Design the wheel round which a rubber track turns at each end of a slope mower's track beam. Sizes are from the wheel's axis and middle plane.

- The axle lies 96 mm above the ground; the track is 26 mm thick from its inner face to its lugs.
- Guide horns inside the track stand 22 mm high, with their inner faces 34 mm apart at the tread.
- It turns on two sealed bearings, 20 × 47 × 14 mm, side by side about the middle plane, on a fixed axle.
- The beam's cheeks are 66 mm apart. From 35 mm above the axis the wheel passes through a slot 36 mm wide.
- Radial load up to 3 kN, from track pull and the machine's weight on a steep bank.
- Mud, stones and water.
- 1,600 a year.

Axle height less track thickness gives a tread radius of 70 mm. The tread is 28 mm wide, which leaves 3 mm to each guide horn and 4 mm to each side of the slot. It stands exactly over the 28 mm bearing pair, so the load goes straight down through the web.

Ductile iron takes knocks from stones, and sand casting gives the dished shape directly. The 9 mm rim and 62 mm hub join through a 10 mm web with 3 mm fillets. The dish has 8 degrees of draft and stays as cast.

The bore is turned. The outer rings rotate against the load, so they get a press fit of about 0.01 mm. Both bearings enter from one side against a 41 mm shoulder, and a circlip groove holds them in. The hub is 38 mm wide to take shoulder and groove, and is at least 7 mm thick round the seat. Zinc plating protects it.

CAD program (CadQuery, mm):

```python
"""End wheel."""

import cadquery as cq

BEARINGS = {6003: (17, 22.8, 35, 10), 6204: (20, 28.6, 47, 14), 6205: (25, 33.6, 52, 15), 6301: (12, 19.5, 37, 12)}  # bore, inner ring, outside, width
PRESS = 0.012
SLIDE = 0.014
SEATS = {number: sizes[2] + (-PRESS if number == 6204 else SLIDE) for number, sizes in BEARINGS.items()}  # only the ring that turns is tight
END_WHEEL_R = 70
RIM_W, RIM_T, WHEEL_WEB, WHEEL_HUB_R, WHEEL_HUB_W, WHEEL_SHOULDER_D = 28, 9, 10, 31, 38, 41
CIRCLIP_GROOVE_D = 49.5
CIRCLIP_GROOVE_W = 1.85


def wheel_face(radius):
    """One side of a ground wheel from hub to tread: the dish stays as cast, with 8 degrees of draft."""
    rim, web, inner = RIM_W / 2, WHEEL_WEB / 2, radius - RIM_T
    return [(WHEEL_HUB_R - 1, WHEEL_HUB_W / 2), (WHEEL_HUB_R + 1, web), (inner - 1, web), (inner + 0.3, rim), (radius - 1.5, rim), (radius, rim - 1.5)]


def wheel_profile(radius):
    seat, width = SEATS[6204], BEARINGS[6204][3]
    hub, face = WHEEL_HUB_W / 2, wheel_face(radius)
    bore = [(WHEEL_SHOULDER_D / 2, -hub), (WHEEL_SHOULDER_D / 2, -width), (seat / 2, -width), (seat / 2, width), (CIRCLIP_GROOVE_D / 2, width),
            (CIRCLIP_GROOVE_D / 2, width + CIRCLIP_GROOVE_W), (seat / 2, width + CIRCLIP_GROOVE_W), (seat / 2, hub - 0.8), (seat / 2 + 0.8, hub)]
    return bore + face + [(x, -z) for x, z in face[::-1]]


profile = wheel_profile(END_WHEEL_R)

body = cq.Workplane("XZ").polyline(profile).close().revolve(360, (0, 0, 0), (0, 1, 0))

# the corners where the web meets the hub and the rim
result = (
    body.edges("%CIRCLE")
    .filter(lambda e: abs(abs(e.Center().z) - WHEEL_WEB / 2) < 0.01)
    .fillet(3)
)
```
